A 3D camera of 1.3 kg rides on top of a robot's first joint and turns with it at up to 100° a second; this part holds it upright on a flat aluminium plate. Measured from the plate's top and from an upright line on the camera's back, 20 mm beside its middle, the camera is 60 mm deep, starts 14 mm up and has M5 threads 30 mm to each side at heights of 35 and 90 mm, with an 18 mm plug at 60 mm that stands 26 mm out, while the plate has two M5 threads 35 mm to each side and 44 mm behind the camera's back. The place is indoors and dusty, and 100 are built a year.

Two faces at right angles are needed, which a folded sheet gives without welding. I use 3 mm 5052-H32, which folds to a 3 mm inside radius without cracking.

The web is 90 mm wide and 120 mm high, with four 5.5 mm holes for the camera and a 36 mm hole that clears the plug by 9 mm all round. The lower flange reaches 55 mm back, past the plate's threads. A second flange at the top stiffens the web and shelters the plug. It has the same two holes, so a hex key passes through them to the screws below.

The camera's middle hangs 74 mm in front of those screws and bends the lower flange with 0.94 N m. On 90 × 3 mm that is 7 MPa, which leaves plenty for starts and stops.

The part in FreeCAD (millimetres):

```python
"""Camera bracket."""

import FreeCAD as App
import Part
from FreeCAD import Vector

CLEAR = {3: 3.4, 4: 4.5, 5: 5.5, 6: 6.6, 8: 9, 10: 11, 12: 13.5}
BRACKET_W, BRACKET_D, BRACKET_H, BRACKET_T = 90, 55, 120, 3
BRACKET_POSTS, BRACKET_SCREWS = (35, 44), [(x, z) for x in (-30, 30) for z in (35, 90)]


def rounded_block(inset, radius):
    """A block inset from the back, top and bottom, with its two back edges round."""
    block = Part.makeBox(BRACKET_W, BRACKET_D, BRACKET_H - 2 * inset, Vector(-BRACKET_W / 2, inset, inset))
    back = [e for e in block.Edges
            if abs(e.CenterOfMass.x) < 1e-6 and abs(e.CenterOfMass.y - inset) < 1e-6]
    return block.makeFillet(radius, back)


def holes(places, d, depth, direction):
    return [Part.makeCylinder(d / 2, depth, place, direction) for place in places]


def bracket_posts():
    return [(k * BRACKET_POSTS[0], BRACKET_POSTS[1]) for k in (-1, 1)]


bracket = rounded_block(0, 2 * BRACKET_T).cut(rounded_block(BRACKET_T, BRACKET_T))

cutters = holes([Vector(x, y, BRACKET_H) for x, y in bracket_posts()], CLEAR[5], BRACKET_H, Vector(0, 0, -1))
cutters += holes([Vector(x, 0, z) for x, z in BRACKET_SCREWS], CLEAR[5], BRACKET_T, Vector(0, 1, 0))
cutters += holes([Vector(0, 0, BRACKET_H / 2)], 36, BRACKET_T, Vector(0, 1, 0))
bracket = bracket.cut(cutters).removeSplitter()

result = bracket
Part.show(result)
```
